Last gear and output shaft of a small servo, in one piece. z runs from its inner end toward the horn; mm.

- Driven by a 10-tooth steel pinion, module 0.5, shift +0.4, at 10.85 centres, with teeth from z 1.75 to 7.95. Reduction 3.3:1.
- Torque 1.84 N m with the arm blocked.
- Inner bearing 6 × 10 × 3, z −0.1 to 2.9. Its bore runs on a fixed spigot, so this part holds its outer ring.
- Outer bearing 6 × 10 × 3, z 10.4 to 13.4, fixed in the case.
- A neighbouring wheel turns 3.45 from the axis between z 7.95 and 9.95.
- Horn: 25-tooth spline, Ø5.9, M3 screw; the case ends at z 14.3.
- Angle sensor's blade, 1.49 × 3, reaches from the inner end to z 5.2 and must turn with hardly any play.
- Greased; 50,000 a year.

Ratio and centres give 33 teeth and a 17.3 mm tip diameter. With a 5.5 mm face I estimate 284 MPa at the roots when the arm is blocked. Free-cutting brass yields at about 310, so it holds, though the flanks will bed in. It is turned from bar in two set-ups, then hobbed.

The inner bearing goes inside the gear, in a recess fine-bored to 9.985 mm for a light press. A relief behind it clears the inner ring. Beyond that a 1.5 mm slot takes the sensor's blade, 0.5 deeper than it reaches and with a lead-in.

Past the wheel the shaft is 6.5 mm across, which clears the neighbouring wheel by 0.2, and then 5.99 for the outer bearing. The spline is cut on a gear shaper, as a broach would have to run on over the 5.99 seat. The cutter runs out in a 5.2 mm neck, 1 mm long and below the spline's roots. With the M3 thread inside, that neck sees about 75 MPa in torsion.

The part in FreeCAD (millimetres):

```python
"""Output gear."""

import FreeCAD as App
import Part
from FreeCAD import Vector
from math import acos, atan, cos, pi, radians, sin, sqrt, tan

CASE_H = 40.5
FRONT_SEAM = 28.5
BOSS_H = 1.5
WELL_DEPTH = 3
DECK_TOP = FRONT_SEAM - WELL_DEPTH
FIT = 0.05  # how far above or below the given height floor_edges looks for a face
LEAD_IN = 0.3
STAGES = {1: (0.3, (10, 0.35, 0.018), (52, -0.35, 0.07)),
          2: (0.3, (12, 0.35, 0.018), (48, -0.35, 0.07)),
          3: (0.3, (12, 0.35, 0.018), (48, -0.35, 0.07)),
          4: (0.5, (10, 0.4, 0.018), (33, -0.2, 0.045))}
PRESSURE_ANGLE = 20
INFEED = 0.024  # of the hob past full depth: it clears the mate's tips, and gives part of the thinning
ROOT_SPREAD, ROOT_RISE = 0.6, 0.07  # where a root's floor turns into its fillet, as shares of the root's half width and height


class Teeth:
    """Involute teeth as a hob cuts them, 2.25 modules deep and the infeed more."""

    def __init__(self, module, count, shift, thinning):
        self.module, self.count, self.shift, self.thinning = module, count, shift, thinning
        self.mesh_r = module * (count / 2 + shift)
        self.tip_d = 2 * (self.mesh_r + module)
        self.root_d = self.tip_d - 4.5 * module - 2 * INFEED
        self.base_d = module * count * cos(radians(PRESSURE_ANGLE))

    def flank(self, steps=4, to_d=None):
        """(radius, half the tooth's angle) from the root's fillet to the tip, or to a smaller diameter."""
        angle = radians(PRESSURE_ANGLE)
        thickness = self.module * (pi / 2 + 2 * self.shift * tan(angle)) - self.thinning
        half = thickness / (self.module * self.count) + tan(angle) - angle
        foot, tip = (tan(acos(self.base_d / d)) for d in (max(self.root_d + 0.6 * self.module, self.base_d), to_d or self.tip_d))
        rolls = [foot + (tip - foot) * k / steps for k in range(steps + 1)]
        return [(self.base_d / 2 * sqrt(1 + t * t), half - t + atan(t)) for t in rolls]


WHEEL = {k: Teeth(m, *wheel) for k, (m, pinion, wheel) in STAGES.items()}
BUSH_PROUD = 0.2
BREAK = 0.1  # edges of the small turned pieces
HUB_L = 0.25
END_PLAY, PASS = 0.1, 0.55  # at each face that a gear runs on; between faces of gears that pass each other
GAP = 0.2
FLOAT = 0.15
WHEEL_1_W, WHEEL_2_W, WHEEL_3_W, OUTPUT_W = 1, 1.3, 2, 5.5
OVERLAP = 0.15  # of a pinion's teeth past its mate's face
GEAR_1_Z = DECK_TOP + BUSH_PROUD + END_PLAY
WHEEL_1_Z = GEAR_1_Z + HUB_L
WHEEL_2_Z = WHEEL_1_Z + WHEEL_1_W + PASS
GEAR_3_Z = WHEEL_2_Z + WHEEL_2_W + PASS
WHEEL_4_Z = GEAR_3_Z + OVERLAP
WHEEL_3_Z = WHEEL_4_Z + OUTPUT_W + PASS
GEARS_TOP = WHEEL_3_Z + WHEEL_3_W + HUB_L
COVER_BUSH_Z = GEARS_TOP + END_PLAY
BEARING_W = 3
SEAT_D = 5.99  # shaft and spigot
RECESS_D = 9.985
UPPER_BEARING_Z = COVER_BUSH_Z + END_PLAY
LOWER_BEARING_Z = WHEEL_2_Z
SPLINE_TEETH, SPLINE_D, SPLINE_ROOT_D = 25, 5.9, 5.25  # the standard 25T servo spline: grooves of 90 degrees
SPLINE_OUT, SPLINE_L, SPLINE_CHAMFER = 4.4, 3.8, 0.3
NECK_D, NECK_L = 5.2, 1
THREAD_D, THREAD_PITCH, THREAD_L, THREAD_HOLE_L, THREAD_CSK = 3, 0.5, 6, 7.8, 3.9
OUTPUT_Z = LOWER_BEARING_Z + GAP / 2
OUTPUT_L = CASE_H + BOSS_H + SPLINE_OUT - OUTPUT_Z
OUTPUT_WHEEL_Z = WHEEL_4_Z - OUTPUT_Z
SHOULDER_Z = UPPER_BEARING_Z - FLOAT - OUTPUT_Z
HUB_D, SHOULDER_D = 12, 6.5  # the third wheel is lowered past the shoulder
RECESS_L = LOWER_BEARING_Z + BEARING_W - OUTPUT_Z
RELIEF_D, RELIEF_L = 8, 0.3  # clears the lower bearing's inner ring
SLOT_L, SLOT_W, SLOT_DEPTH = 4.4, 1.5, 2.5  # 0.5 deeper than the blade reaches


def polar(r, a, z=0):
    return Vector(r * cos(a), r * sin(a), z)


def floor_edges(part, z):
    """The edges of the largest level face at height z."""
    faces = [f for f in part.Faces if f.BoundBox.ZLength < FIT and abs(f.CenterOfMass.z - z) < FIT]
    return max(faces, key=lambda f: f.Area).Edges


def interpolated(points):
    curve = Part.BSplineCurve()
    curve.interpolate(points)
    return curve.toShape()


def tooth_outline(teeth, z=0):
    """A gear's section, one tooth on +X."""
    flank, pitch = teeth.flank(), 2 * pi / teeth.count
    root, (foot, foot_a), (tip, tip_a) = teeth.root_d / 2, flank[0], flank[-1]
    gap = pitch / 2 - foot_a
    hollow = [(foot, gap), (root + ROOT_RISE * (foot - root), ROOT_SPREAD * gap)]
    hollow = [(r, -half) for r, half in hollow] + [(root, 0)] + hollow[::-1]
    edges = []
    for a in (k * pitch for k in range(teeth.count)):
        edges += [
            interpolated([polar(r, a - half, z) for r, half in flank]),
            Part.Arc(polar(tip, a - tip_a, z), polar(tip, a, z), polar(tip, a + tip_a, z)).toShape(),
            interpolated([polar(r, a + half, z) for r, half in flank]),
            interpolated([polar(r, a + pitch / 2 + half, z) for r, half in hollow]),
        ]
    return Part.Face(Part.Wire(edges))


def spline_points(z):
    """The serration's section: tips and roots in turn."""
    pitch, tip, root = 2 * pi / SPLINE_TEETH, SPLINE_D / 2, SPLINE_ROOT_D / 2
    half = acos(root / tip / sqrt(2)) - pi / 4  # where a groove's flank meets the outside
    return [polar(r, k * pitch + a, z) for k in range(SPLINE_TEETH) for r, a in ((tip, -half), (root, 0), (tip, half))]


def slot_outline(length, width, z):
    x, r = (length - width) / 2, width / 2
    return Part.Face(Part.Wire([
        Part.LineSegment(Vector(-x, -r, z), Vector(x, -r, z)).toShape(),
        Part.Arc(Vector(x, -r, z), Vector(x + r, 0, z), Vector(x, r, z)).toShape(),
        Part.LineSegment(Vector(x, r, z), Vector(-x, r, z)).toShape(),
        Part.Arc(Vector(-x, r, z), Vector(-x - r, 0, z), Vector(-x, -r, z)).toShape(),
    ]))


seat_top, spline_z = OUTPUT_L - SPLINE_L - NECK_L, OUTPUT_L - SPLINE_L
gear = Part.makeCylinder(HUB_D / 2, OUTPUT_WHEEL_Z)
gear = gear.makeChamfer(2 * BREAK, floor_edges(gear, 0))
wheel = tooth_outline(WHEEL[4], OUTPUT_WHEEL_Z).extrude(Vector(0, 0, OUTPUT_W))
shoulder = Part.makeCylinder(SHOULDER_D / 2, SHOULDER_Z)
seat = Part.makeCylinder(SEAT_D / 2, seat_top)
gear = gear.multiFuse([wheel, shoulder, seat]).removeSplitter()
gear = gear.makeChamfer(LEAD_IN, floor_edges(gear, seat_top))
neck = Part.makeCylinder(NECK_D / 2, spline_z)

points = spline_points(spline_z)
spline = Part.Face(Part.makePolygon(points + points[:1])).extrude(Vector(0, 0, SPLINE_L))
r = SPLINE_D / 2
for z, inward in ((spline_z, 1), (OUTPUT_L, -1)):  # the spline is chamfered at both ends
    corners = [Vector(r - SPLINE_CHAMFER, 0, z), Vector(r + GAP, 0, z),
               Vector(r + GAP, 0, z + inward * (SPLINE_CHAMFER + GAP))]
    ring = Part.Face(Part.makePolygon(corners + corners[:1])).revolve(Vector(0, 0, 0), Vector(0, 0, 1), 360)
    spline = spline.cut(ring)
gear = gear.multiFuse([neck, spline]).removeSplitter()

csk_depth = (THREAD_CSK - THREAD_D) / 2
gear = gear.cut(Part.makeCylinder(THREAD_D / 2, THREAD_L, Vector(0, 0, OUTPUT_L - THREAD_L)))
gear = gear.cut(Part.makeCone(THREAD_D / 2, THREAD_CSK / 2, csk_depth, Vector(0, 0, OUTPUT_L - csk_depth)))
gear = gear.cut(Part.makeCylinder((THREAD_D - THREAD_PITCH) / 2, THREAD_HOLE_L, Vector(0, 0, OUTPUT_L - THREAD_HOLE_L)))

# Lower bearing's recess and the potentiometer's slot
gear = gear.cut(Part.makeCylinder(RECESS_D / 2, RECESS_L))
gear = gear.makeChamfer(LEAD_IN, [min(floor_edges(gear, 0), key=lambda e: e.Length)])
gear = gear.cut(Part.makeCylinder(RELIEF_D / 2, RECESS_L + RELIEF_L))
slot = slot_outline(SLOT_L, SLOT_W, RECESS_L + RELIEF_L).extrude(Vector(0, 0, SLOT_DEPTH))
gear = gear.cut(slot)
gear = gear.makeChamfer(LEAD_IN, sorted(floor_edges(gear, RECESS_L + RELIEF_L), key=lambda e: e.Length)[:-1])

result = gear
Part.show(result)
```
